The moving jaw of an eyelash curler holds a soft pad and presses it up against a fixed plate.

Datum: midway between two guide posts, at the jaw's underside; x away from the eyelid, z up the posts.

- Posts: round, 2.2 mm, 32.8 mm apart, with 0.02 mm of paint to come. The jaw slides 8.7 mm on them and must be free to rock by 6.4°. Their spacing scatters a little.
- Pad: silicone, 3.5 mm wide, 4 mm thick and 32 mm long, on a 17.5 mm radius about an axis 9.5 mm behind the posts. It rises at 22° from x = 1.8 mm. Users change it without tools.
- Plate: 0.8 mm thick. Its edge lands along the pad's middle and must not touch the jaw.
- Drive: two 2.1 mm wire ends are welded under the jaw at x = 6.3, y = ±8.4 mm and push with 44 N.

It works next to the eye, in damp air. Make 500,000 a year.

A pad that is held without glue and swapped by hand wants a channel with lips. I draw it from 0.5 mm stainless 304 strip: a crescent is blanked, drawn and restruck, then trimmed and pierced.

The channel is 3.4 mm wide inside, so it nips the 3.5 mm pad. The lips stand 2.7 mm apart and cover 0.4 mm of the pad on each side. They clear the 0.8 mm plate by 0.95 mm on each side. They are closed only after the drive wires are welded on, because the welding bar has to lie in the channel.

Trimming leaves the rim and the lips with a burr and square edges, and these sit beside the eyelid. So after piercing, and before the wires are welded on, the jaw is tumbled until the burr is gone and every trimmed edge has a round of 0.1 mm. The tumbling makes this round, so the model draws the edges square.

At each end the wall steps down to a low eye. Its 2.55 mm bore leaves 0.27 mm on the post once both are painted, which also covers scatter in the posts' spacing. The floor is plunged up into a bush 1.2 mm high: short enough to let the jaw rock, and rounded at both ends so that no cut edge runs on the post.

The model, in CadQuery:

```python
"""Jaw. A drawn channel with a smooth floor and lips that close over the pad; a low eye runs on each post."""

from math import cos, radians, sin, tan
import cadquery as cq

WIRE = 2.2
JAW_R = 17.5  # centre line of pad and plate, round the eyeball
POST_ANGLE = 60  # sets the posts 33 apart
PLATE_T = 0.8
WELD_SINK = 0.04  # the plate sinks onto the round posts as it is welded
POST_CIRCLE = JAW_R + (PLATE_T + WIRE) / 2 - WELD_SINK
POST_Y = POST_CIRCLE * sin(radians(POST_ANGLE))
EYEBALL = (-POST_CIRCLE * cos(radians(POST_ANGLE)), 0, 0)
EYES = [(0, POST_Y), (0, -POST_Y)]
ARCH_START, ARCH_ANGLE, ARCH_R = 1.8, 22, 6  # the jaws rise from the eyes to the middle, like the lid's edge
JAW_T = 0.5
JAW_W, JAW_H, JAW_CORNER, JAW_ANGLE = 4.4, 3.7, 1.1, 50
BULGE_H, BULGE_R = 4.2, 2  # the walls curl in toward a crown at this height
MOUTH = 2.7  # between the lips, which hold the pad down
EYE_H, EYE_END, EYE_ROUNDS = 1.7, 2.2, [0.4, 2]  # the wall steps up from the eye to the channel
EYE_HOLE = WIRE + 0.35  # room for the coat and for the scatter of the posts' spacing
BUSH_H, BUSH_ROUND = 1.2, 0.2  # the floor is plunged up inside each eye, so that no cut edge runs on the post


def rise(x):
    return (x - ARCH_START) * tan(radians(ARCH_ANGLE))


def over(edge, radii):
    """All that lies over an edge of the head, as seen from the side."""
    room = (
        cq.Workplane("XZ", origin=(0, 30, 0))
        .polyline([*edge, (edge[-1][0], 30), (edge[0][0], 30)])
        .close()
        .extrude(60)
    )
    for (x, z), radius in zip(edge[1:-1], radii):
        room = room.edges(cq.selectors.NearestToPointSelector((x, 0, z))).fillet(radius)
    return room


def over_arch(height):
    return over([(-15, height), (ARCH_START, height), (20, height + rise(20))], [ARCH_R])


def rim(body, side):
    """The edges between a body's upright wall and its top (1) or bottom (-1)."""
    walls = body.faces().filter(lambda f: abs(f.normalAt().z) < 0.01).edges().vals()
    return (
        body.faces()
        .filter(lambda f: side * f.normalAt().z > 0.5)
        .edges()
        .filter(lambda e: any(e.isSame(w) for w in walls))
    )


def jaw_plan(width):
    """An arc that swings out round each post."""
    seat = cq.Edge.makeCircle(JAW_R, cq.Vector(*EYEBALL), angle1=-JAW_ANGLE, angle2=JAW_ANGLE)
    spine = cq.Wire.assembleEdges([
        seat,
        cq.Edge.makeTangentArc(seat.positionAt(1), seat.tangentAt(1), cq.Vector(*EYES[0])),
        cq.Edge.makeTangentArc(seat.positionAt(0), -seat.tangentAt(0), cq.Vector(*EYES[1])),
    ])
    return cq.Workplane().add(spine.offset2D(width / 2)).toPending()


def trough(inset):
    """The jaw's outside as it is drawn, or with an inset of one thickness its inside."""
    body = jaw_plan(JAW_W - 2 * inset).extrude(12, both=True).intersect(over_arch(inset))
    return rim(body, -1).fillet(JAW_CORNER - inset)


def bulge(inset):
    """The same with its walls curled in."""
    body = trough(inset).cut(over_arch(BULGE_H - inset))
    return rim(body, 1).fillet(BULGE_R - inset)


def over_rim(height):
    """All that lies over the jaw's rim: low round the eyes, and that high along the channel."""
    return over([(-5, EYE_H), (EYE_END, EYE_H), *[(x, height + rise(x)) for x in (EYE_END, 12)]], EYE_ROUNDS)


bore, bush = EYE_HOLE / 2, JAW_W / 2 - JAW_T
bell_mouthed = (
    cq.Workplane("XZ")
    .moveTo(JAW_W / 2, 0)
    .lineTo(bore + JAW_T, 0)
    .tangentArcPoint((bore, JAW_T), relative=False)
    .lineTo(bore, BUSH_H - BUSH_ROUND)
    .tangentArcPoint((bore + BUSH_ROUND, BUSH_H), relative=False)
    .lineTo(bore + 1.5 * BUSH_ROUND, BUSH_H)
    .lineTo(0, JAW_H)
    .lineTo(0, -JAW_T)
    .close()
    .revolve(360, (0, 0, 0), (0, 1, 0))
)
# Trimmed edges are drawn square; tumbling rounds them by 0.1.
jaw = (
    bulge(0)
    .cut(bulge(JAW_T))
    .cut(jaw_plan(MOUTH).extrude(12, both=True).intersect(over_arch(BULGE_H / 2)))
    .cut(over_rim(JAW_H))
    .union(cq.Workplane(origin=(0, 0, JAW_T)).pushPoints(EYES).circle(bush).extrude(BUSH_H - JAW_T))
)
for x, y in EYES:
    jaw = jaw.cut(bell_mouthed.translate((x, y, 0)))

result = jaw
```
